The rear of a wire bonder's console holds a transformer, mains terminals and circuit boards, and needs a cover that slides off toward the back for service, but only with a tool. In front it meets a bezel about 665 mm wide, along an arc of 1,222 mm radius struck from the operator's side, whose middle lies 170 mm in front of the base's back face; just behind this seam the bezel has a ledge 8 mm wide and 3 mm thick, its top 197 to 203 mm above the bench. The base offers M4 threads in its back, 130 and 290 mm to either side of the middle and 71 mm up, above a mains inlet that ends at 60 mm, while a column reaching 62 mm from the middle rises through the roof from 86 mm in front of the back face, with cables close behind it; 200 a year, wiped with alcohol.

A cover 664 mm wide would need a large steel mould, which 200 a year hardly repay, so it is vacuum cast in polyurethane with 3 mm walls, and painted. It is drawn toward the back: each side closes in by 13 mm over 213 mm, or 3.4°, and the roof falls 2°, so it releases.

The front edge has no screws. Four ribs, 2.5 mm thick and 9 mm deep, hang under the roof and fork over the bezel's ledge, which keeps the edge from lifting. Four screws through the back wall then hold the cover, and make a tool necessary.

The opening for the column is a notch 144 mm wide that is open to the front, so the cover can leave backward with the column standing. It runs to 19 mm from the base's back face, which leaves room for the cables. The lower edge curves up to about 63 mm at the back and passes over the inlet. A hollow bump, 174 mm wide, stands out of the back wall.

The model, in CadQuery:

```python
"""Rear cover. +x points to the operator, y = 0 is the middle and z = 0 the bench; the base's back face lies at x = -385."""

import math
import cadquery as cq

CLEAR = {2: 2.4, 2.5: 2.9, 3: 3.4, 4: 4.5, 5: 5.5, 6: 6.6, 8: 9}  # ISO 273, medium
ARC_X = 1007
SEAM_R = 1222
SEAM_GAP = 1
CONSOLE_WALL, CONSOLE_EDGE = 3, 4
ROOF_AT, ROOF_RISE = (-183, 100, 202), (0.035, 0.02)  # a point of the roof, and its rise forward and outward
COVER_PLAN = [(-150, 333), (-383, 319), (-388, 90), (-435, 87)]
COVER_HEM = [(-160, 44), (-270, 46), (-390, 63)]
COVER_LAP = 8
COVER_PLAY = 0.3
COVER_RIBS = (77, 200)
COVER_RIB = (2.5, 9)
BUMP_UNDER = [(-440, 146), (-385, 80)]
WELL_X, WELL_HALF = (-366, -180), 72  # the opening that the column rises through
COVER_SCREWS, COVER_SCREW_Z = (-290, -130, 130, 290), 71


def above_roof(inset):
    """The space above the roof, lowered by inset."""
    x, y, z = ROOF_AT
    plane = cq.Plane(origin=(x, y, z - inset), normal=(-ROOF_RISE[0], -ROOF_RISE[1], 1))
    return cq.Workplane(plane).rect(2000, 2000).extrude(100)


def cover_body(inset):
    """The right half of the rear cover."""
    front, corner, root, bump = COVER_PLAN
    corners = [
        (corner[0] + inset, corner[1] - inset, 6 - inset),
        (root[0] + inset, root[1] - inset, 4 + inset),
        (bump[0] + inset, bump[1] - inset, 6 - inset),
    ]
    points = [(front[0], 0), (front[0], front[1] - inset), *[c[:2] for c in corners], (bump[0] + inset, 0)]
    body = cq.Workplane("XY", origin=(0, 0, 20)).polyline(points).close().extrude(210)
    for x, y, r in corners:
        body = body.edges(cq.selectors.NearestToPointSelector((x, y, 125))).fillet(r)
    body = (
        body.cut(above_roof(inset))
        .faces(">Z")
        .edges()
        .filter(lambda e: e.Center().y > 1 and e.Center().x < front[0] - 1)
        .fillet(CONSOLE_EDGE - inset)
    )
    (x0, z0), (_, z1) = BUMP_UNDER
    wall = root[0] + inset - 0.2
    under = (
        cq.Workplane("XZ", origin=(0, -1, 0))
        .polyline([(x0, z0 + 1.6 * inset), (wall, z1 + 0.4 * inset), (wall, 0), (x0, 0)])
        .close()
        .extrude(-121)
    )
    return body.cut(under)


def cover_back(y):
    """The place on the rear cover's back wall at y, with z pointing out."""
    (x0, y0), (x1, y1) = COVER_PLAN[1:3]
    lean = (x0 - x1) / (y0 - y1)
    return cq.Plane(
        origin=(x1 + lean * (abs(y) - y1), y, COVER_SCREW_Z),
        xDir=(0, 0, 1),
        normal=(-1, math.copysign(lean, y), 0),
    )


def make_rear_cover():
    thick, deep = COVER_RIB
    notch = (
        cq.Workplane("XY", origin=(ARC_X, 0, 170))
        .circle(SEAM_R + COVER_LAP + 1)
        .extrude(70)
        .intersect(above_roof(2 * (CONSOLE_WALL + COVER_PLAY)))
    )
    ribs = (
        cq.Workplane("XY", origin=(0, 0, 170))
        .pushPoints([(-300, y) for y in COVER_RIBS])
        .rect(300, thick)
        .extrude(70)
        .intersect(cover_body(1))
        .intersect(above_roof(CONSOLE_WALL + deep))
        .cut(notch)
    )
    right = cover_body(0).cut(cover_body(CONSOLE_WALL)).union(ribs)
    part = right.union(right.mirror("XZ"))

    seam = cq.Workplane("XY", origin=(ARC_X, 0, 0)).circle(SEAM_R + SEAM_GAP / 2).extrude(240)
    hem = (
        cq.Workplane("XZ")
        .moveTo(*COVER_HEM[0])
        .threePointArc(COVER_HEM[1], COVER_HEM[2])
        .lineTo(COVER_HEM[2][0], 0)
        .lineTo(COVER_HEM[0][0], 0)
        .close()
        .extrude(350, both=True)
    )
    well = (
        cq.Workplane("XY", origin=(sum(WELL_X) / 2, 0, 170))
        .rect(WELL_X[1] - WELL_X[0], 2 * WELL_HALF)
        .extrude(70)
        .edges("|Z")
        .fillet(8)
    )
    part = part.cut(seam).cut(hem).cut(well)
    for y in COVER_SCREWS:
        part = part.cut(cq.Workplane(cover_back(y)).circle(CLEAR[4] / 2).extrude(6, both=True))
    return part


result = make_rear_cover()
```
